- Closes the upper end of a tracked robot's hull and carries one end of the hull's lid. The same piece serves front and rear.
- Datum: hull centre at floor level; x across, y toward this end, z up.
- Side plates: inner faces at x = ±209. Their edge runs up at y 470 to z 258, slopes to y 440, z 275, then runs level inward. The outside must follow it.
- Below: the hull floor's upstand ends at y 470, z 205.
- Above: the lid lies at z 275 and ends at y 432. Five M5 screws come down at y 415, x = 0, ±120, ±190, and need threads.
- The hull stays open inward of y 390, for access.
- Load: the body rocks on the hull and lifts this row of screws with up to 180 N.
- Wet, muddy floor. 20 a year.

The nose has to close a corner, meet three neighbours and give five threads from above. One strip of 2 mm aluminium 5052, laser-cut and bent twice, does all of it. This alloy bends and welds well, and the joints to sides and floor have to keep water out.

The strip is 418 mm wide, to fit between the side plates. It rises from z 205, follows their slope and ends in a level flange at y 400. The flange gives the lid 32 mm to lie on. The bends have a 4 mm inside radius, which makes 6 mm outside.

A 2 mm sheet is too thin for M5 threads, so the five holes are 6.4 mm, for self-clinching nuts pressed in from below. At 180 N the flange bends over 23 mm: 180 x 23 / (418 x 2² / 6) = 15 MPa, far below yield.

CAD program (CadQuery, mm):

```python
"""Hull nose."""

import math

import cadquery as cq

CLINCH = {3: (4.2, 6.3, 1.5), 4: (5.4, 7.9, 2), 5: (6.4, 8.7, 2)}  # self-clinching nuts: hole, body, its height
CLINCH_HOLE = {m: nut[0] for m, nut in CLINCH.items()}
HULL_W, SIDE_T, HULL_T, HULL_R = 430, 6, 2, 4
HULL_END, HULL_TOP, HULL_SEAM = 470, 275, 205
HULL_EDGE = [(HULL_END, HULL_TOP - 17), (440, HULL_TOP)]
LID_SCREWS = [(x, 415) for x in (-190, -120, 0, 120, 190)]

half = HULL_W / 2 - SIDE_T

# inside corners of the two bends
(y0, z0), (y1, z1) = HULL_EDGE
turn = math.atan2(y0 - y1, z1 - z0)
inside = [
    (y0 - HULL_T, z0 - HULL_T * math.tan(turn / 2)),
    (y1 - HULL_T * math.tan((math.pi / 2 - turn) / 2), z1 - HULL_T),
]

part = (
    cq.Workplane("YZ")
    .polyline([
        (HULL_END, HULL_SEAM),
        *HULL_EDGE,
        (400, HULL_TOP),
        (400, HULL_TOP - HULL_T),
        *inside[::-1],
        (HULL_END - HULL_T, HULL_SEAM),
    ])
    .close()
    .extrude(half, both=True)
)
for corners, r in ((HULL_EDGE, HULL_R + HULL_T), (inside, HULL_R)):
    for y, z in corners:
        part = part.edges("|X").edges(cq.selectors.NearestToPointSelector((0, y, z))).fillet(r)

screw_holes = (
    cq.Workplane("XY", origin=(0, 0, HULL_TOP - HULL_T))
    .pushPoints(LID_SCREWS)
    .circle(CLINCH_HOLE[5] / 2)
    .extrude(HULL_T)
)

result = part.cut(screw_holes)
```
